Design the output shaft of a mower's front wheel drive. All positions run outward from the inner face of the inner bearing.

| Neighbour | Position, mm |
|---|---|
| Motor shaft, 7 mm hexagon | -3.5 to 5.5 |
| Bearing 6001, 12 mm bore | 0 to 8 |
| Bearing 6902, 15 mm bore | 19 to 26 |
| Lip seal, 15 mm bore | 27.5 to 32.5 |
| Wheel hub, 10 mm square bore | 34.5 to 48 |
| Washer and M8 lock nut | 48 to 58.8 |
| Inside of the wheel's cap | 64 |

The motor's own body ends at -4.5. The nut must clamp the hub without loading the bearings.

Torque peaks at 8 N m. A hard landing puts 660 N on the tyre at position 44, with 100 N sideways at 124 mm from the axis. Past the seal the shaft stands in wet grass and fertiliser. Yearly need: 200,000.

The shaft steps down from the middle to both ends, so each bearing is pressed on from its own side against a shoulder; the journals are 0.006 mm over its nominal bore. Between them it is 17.5 mm thick.

Stainless 303 turns freely at this volume and leaves a seal track that resists rust.

The landing strains the square's root most: (660 x 9.5 + 100 x 124) / 118 = 158 MPa, below the steel's 190. The inner end is thinned by the motor's socket, about 8.1 mm across its corners in a 12 mm journal. At 8 N m it sees about 30 MPa in shear.

The socket is broached 9 mm deep, with a countersink that leads the hexagon in. The motor can thus be pushed on blind.

At position 34.5 the round shaft ends in a shoulder and the 10 mm square begins. The nut clamps the hub against that shoulder, metal on metal, and the bearings stay free. The M8 thread runs to the end at 60, which leaves 4 mm to the cap.

CAD program (build123d, mm):

```python
"""Wheel shaft. z runs outward along the axle from the mower's centre line; the brief's position 0 is at z = 126."""

import math
from build123d import *

DRAFT = 1
WHEEL_BEARINGS = (126, 145)
WHEEL_JOURNALS = (12, 15)
SQUARE_AF = 10
HUB_X = 160.5
HUB_END = 174
SHAFT_SOCKET_AF, SHAFT_START, SHAFT_END = 7, 123, 186
K5 = 0.003


def outline(points, plane=Plane.XY):
    """A face through corners (x, y) or (x, y, radius), facing along the plane's normal."""
    area = sum(a[0] * b[1] - b[0] * a[1] for a, b in zip(points, [*points[1:], points[0]]))
    face = Face(Wire.make_polygon([p[:2] for p in (points if area > 0 else points[::-1])]))
    for x, y, *radius in points:
        if radius and radius[0]:
            face = face.fillet_2d(radius[0], [face.vertices().sort_by_distance((x, y, 0))[0]])
    return plane * face


def section(*points):
    """A half section (r, z), to be turned about Z."""
    return outline(list(points), Plane.XZ)


def around(radius, count, start=0.0):
    return [(radius * math.cos(a := math.radians(start + 360 * k / count)), radius * math.sin(a)) for k in range(count)]


def prism(face, height, draft=DRAFT):
    """A face drawn along its normal (against it, if height is negative), narrowing by its draft."""
    return Solid.extrude_taper(face, face.normal_at() * height, draft) if draft else Solid.extrude(face, face.normal_at() * height)


def block(x, y, z):
    return Solid.make_box(x[1] - x[0], y[1] - y[0], z[1] - z[0], Plane((x[0], y[0], z[0])))


def cut(*tools):
    add([t for tool in tools for t in (tool if isinstance(tool, list) else [tool])], mode=Mode.SUBTRACT)


def hexagon(flats, z):
    return outline(around(flats / math.sqrt(3), 6), Plane.XY.offset(z))


def turned(solid, count, start=0.0):
    return [Rot(0, 0, start + 360 * k / count) * solid for k in range(count)]


INNER_JOURNAL, OUTER_JOURNAL = (d / 2 + K5 for d in WHEEL_JOURNALS)
SHAFT_INNER_END = [(5.5, SHAFT_START), (INNER_JOURNAL, SHAFT_START + 0.5), (INNER_JOURNAL, WHEEL_BEARINGS[0] + 8), (7.75, WHEEL_BEARINGS[0] + 8), (7.75, WHEEL_BEARINGS[0] + 9), (8.75, WHEEL_BEARINGS[0] + 10)]
SHAFT_OUTER_END = [(8.75, WHEEL_BEARINGS[1]), (OUTER_JOURNAL, WHEEL_BEARINGS[1]), (OUTER_JOURNAL, HUB_X - 1.5), (7, HUB_X), (7, HUB_END - 2.8), (4.6, HUB_END - 0.3)]
SHAFT_THREAD = [(3.1, HUB_END - 0.3), (3.1, HUB_END + 1.7), (4, HUB_END + 1.7), (4, SHAFT_END - 0.9), (3.1, SHAFT_END)]
SOCKET_MOUTH = 4.3  # radius of the countersink that leads the motor's hexagon in
SOCKET_DEPTH = 9

with BuildPart() as shaft:
    revolve(section((0, SHAFT_END), (0, SHAFT_START + SOCKET_DEPTH + 5.1), (3.5, SHAFT_START + SOCKET_DEPTH + 3), (3.5, SHAFT_START + SOCKET_MOUTH - 3.5), (SOCKET_MOUTH, SHAFT_START),
                    *SHAFT_INNER_END, *SHAFT_OUTER_END, *SHAFT_THREAD), Axis.Z)
    cut(turned(block((SQUARE_AF / 2, 8), (-8, 8), (HUB_X, HUB_END)), 4), prism(hexagon(SHAFT_SOCKET_AF + 0.05, SHAFT_START), SOCKET_DEPTH, 0))

result = shaft.part
```
